Safety scanners stand at two corners of a driverless truck, where pallets and posts will knock them. Design the bracket that holds one and shields it. The datum is the scanner's upright axis.

- Scanner: 650 g, 76 mm square. It has M5 threads in its inboard face, 20 mm either side of the axis, and looks outboard, 135° to each side.
- Truck: an upright steel face 66 mm toward the drive end, looking toward the forks, with M6 threads 70 and 106 mm inboard of the axis. The truck's flank lies 10 mm inboard of the axis and begins 49 mm toward the drive end.
- All these threads lie 32 mm below the scan plane, which must stay free.
- The plane has to be set level in both directions, by 3° or more each way.
- Add as little as possible to the truck's width.
- 300 a year, half for each side.

I fold one strap of 4.76 mm S355, 36 mm high, and stand it on edge. All its bends are then upright, so an error in a bend only turns the scanner about its own axis and never tips the scan plane.

From a foot on the truck's face the strap runs along the scanner's inboard side. It carries on round the fork side and the outside as a fender, 7 and 3 mm clear of the housing. Its top edge stays 14 mm below the scan plane. It reaches 46 mm outboard of the axis.

A fender that ended beside the housing would leave the drive-end side open. The housing stands 48 mm out from the flank there, and a post that slides along the truck would strike it. So the strap runs on for another 66 mm, slanting inboard at 45° toward the drive end. It ends 4 mm clear of the flank, which levelling and errors in the bends need, and adds no width. It turns aside whatever stands 8 mm or more out from the flank. A square post that scrapes the flank itself catches on the strap's end, not on the scanner.

This end closes the fender too far for a press brake's punch, so the strap is bent round a pin on a bar bender.

Each pair of screws has one round hole and one upright slot with 5 mm of travel. The foot's pair levels the scanner one way, the scanner's own pair the other, each by at least 3.5° up or down.

The strap is the same above and below its middle, so turned over it fits the opposite corner.

CAD program (FreeCAD, mm):

```python
"""Corner bracket, as it stands on the left. x points to the drive end and y outboard.
The scanner's axis is at x = -45, y = 410; z = 0 is the strap's middle, 32 below the scan plane."""

import math

import FreeCAD as App
import Part
from FreeCAD import Vector

Z = Vector(0, 0, 1)


def both(u):
    return (-u, u)


T3 = 3.04
T5 = 4.76
T8 = 7.94
T16 = 15.88
CLEAR = {3: 3.4, 4: 4.5, 5: 5.5, 6: 6.6, 8: 9, 10: 11, 12: 13.5, 16: 17.5}
BEND_R = {T3: 4, T5: 6, T8: 12, T16: 48}
FRONT_X = 21
SCANNER_HALF = 38
MOUNT_HALF = 20
LEVEL_SLOT = 5
STRAP_H, STRAP_FOOT, STRAP_SCREWS = 36, 79, (32, 68)  # a bracket stands on edge, so that no bend tips the scan plane; from its corner
CORNER_X = -45
CORNER_Y = 410
CORNER_BACK = CORNER_Y - SCANNER_HALF
FENDER_X, FENDER_Y = CORNER_X - SCANNER_HALF - 7, CORNER_Y + SCANNER_HALF + 3  # the corner bracket runs on round its scanner, under the window
FENDER_SLANT = 47  # along x and y: the fender's end slants in to 4 from the truck's flank, and turns posts aside
CORNER_BRACKET_PATH = [(FRONT_X, CORNER_BACK - STRAP_FOOT), (FRONT_X, CORNER_BACK), (FENDER_X, CORNER_BACK), (FENDER_X, FENDER_Y), (CORNER_X + SCANNER_HALF, FENDER_Y),
                       (CORNER_X + SCANNER_HALF + FENDER_SLANT, FENDER_Y - FENDER_SLANT)]


def at_x(x):
    """Placement across x, with coordinates (y, z)."""
    return App.Placement(Vector(x, 0, 0), App.Rotation(Vector(1, 1, 1), 120))


def at_y(y):
    """Placement across y, with coordinates (x, z)."""
    return App.Placement(Vector(0, y, 0), App.Rotation(Vector(1, 0, 0), 90))


def outline(*corners):
    """Face within a closed outline. A corner is (u, v, radius)."""
    points = [Vector(u, v, 0) for u, v, radius in corners]
    starts, ends, arcs = [], [], []
    for i, p in enumerate(points):
        radius = corners[i][2]
        if not radius:
            starts.append(p)
            ends.append(p)
            arcs.append(None)
            continue
        a = (points[i - 1] - p).normalize()
        b = (points[(i + 1) % len(points)] - p).normalize()
        half = a.getAngle(b) / 2
        start = p + a * (radius / math.tan(half))
        end = p + b * (radius / math.tan(half))
        middle = p + (a + b).normalize() * (radius / math.sin(half) - radius)
        starts.append(start)
        ends.append(end)
        arcs.append(Part.Arc(start, middle, end).toShape())
    edges = []
    for arc, end, start in zip(arcs, ends, starts[1:] + starts[:1]):
        if arc:
            edges.append(arc)
        edges.append(Part.LineSegment(end, start).toShape())
    return Part.Face(Part.Wire(edges))


def strip(path, t, r):
    """The section of a bent strip: t thick, left of the path, with inner radius r."""
    points = [Vector(*p) for p in path]
    ways = [(b - a).normalize() for a, b in zip(points, points[1:])]
    right, left = [], []
    for p, a, b in zip(points, [ways[0], *ways], [*ways, ways[-1]]):
        turn = a.cross(b).z
        q = p + Z.cross(a + b) * (t / (1 + a.dot(b)))
        right.append((p.x, p.y, r + t if turn > 1e-6 else r if turn < -1e-6 else 0))
        left.append((q.x, q.y, r if turn > 1e-6 else r + t if turn < -1e-6 else 0))
    return outline(*right, *reversed(left))


def levelling_holes(shape, plane, pivot, slot, d):
    """Cuts a hole to turn about and an upright slot through a bracket's leg."""
    hole = Part.makeCylinder(d / 2, 2 * T5, Vector(pivot, 0, -T5))
    r, h = d / 2, LEVEL_SLOT / 2
    a, b = Vector(slot + r, -h, -T5), Vector(slot + r, h, -T5)
    c, e = Vector(slot - r, h, -T5), Vector(slot - r, -h, -T5)
    wire = Part.Wire([
        Part.LineSegment(a, b).toShape(),
        Part.Arc(b, Vector(slot, h + r, -T5), c).toShape(),
        Part.LineSegment(c, e).toShape(),
        Part.Arc(e, Vector(slot, -h - r, -T5), a).toShape(),
    ])
    upright = Part.Face(wire).extrude(Vector(0, 0, 2 * T5))
    for tool in (hole, upright):
        shape = shape.cut(tool.transformed(plane.toMatrix()))
    return shape


section = strip(CORNER_BRACKET_PATH, T5, BEND_R[T5])
bracket = section.translated(Z * (-STRAP_H / 2)).extrude(Z * STRAP_H)
bracket = levelling_holes(bracket, at_x(FRONT_X), *[CORNER_BACK - y for y in STRAP_SCREWS], CLEAR[6])
bracket = levelling_holes(bracket, at_y(CORNER_BACK), *[CORNER_X + x for x in both(MOUNT_HALF)], CLEAR[5])

result = bracket
Part.show(result)
```
